- Job: the sliding bar by which a user turns the screw of a small vise. It is pushed to one side for leverage.
- Screw head: 24 mm across, with an 8.3 mm cross hole. The bar must slide through under its own weight or a light push.
- Ends: a steel collar on each, 12 mm across and 7 mm long, with a 6 mm bore countersunk at 90° to 7.6 mm on the outside. The collars must never come off.
- Reach: with the bar slid fully out, the hand pushes just inside the end collar, at least 100 mm from the screw's axis.
- Load: 150 N there, without bending for good.
- Held in bare, sometimes damp hands. 5,000 a year.

Slid fully out, one collar rests against the head, 12 mm from the screw's axis. A rod 135 mm long over its collars then ends 116 mm from the axis, and a push just inside the collar acts at about 108 mm.

An 8 mm rod runs freely in the 8.3 mm hole. At the face of the head, 150 N × 96 mm is 14.4 N m, and over 50 mm³ that gives 286 MPa. Drawn C45 carries it unhardened, which also leaves the ends soft enough to rivet.

Each end is turned down to a 5.9 mm spigot that enters the collar up to a square shoulder. The tip is then riveted out to 7.6 mm in the countersink, flush with the collar's end. Shoulder and rivet trap the collar with no thread to work loose. Nickel plating suits damp hands.

The part in CadQuery (millimetres):

```python
"""Handle. Its ends are drawn as riveted into the collars."""

import cadquery as cq

HANDLE_D, HANDLE_L = 8, 135
COLLAR_L = 7
SPIGOT_D, RIVET_D = 5.9, 7.6

shoulder, end = HANDLE_L / 2 - COLLAR_L, HANDLE_L / 2
upper = [
    (HANDLE_D / 2, shoulder),
    (SPIGOT_D / 2, shoulder),
    (SPIGOT_D / 2, end - (RIVET_D - SPIGOT_D) / 2),
    (RIVET_D / 2, end),
    (0, end),
]
lower = [(x, -z) for x, z in reversed(upper)]

result = (
    cq.Workplane("XZ")
    .polyline(upper + lower)
    .close()
    .revolve(360, (0, 0), (0, 1))
)
```
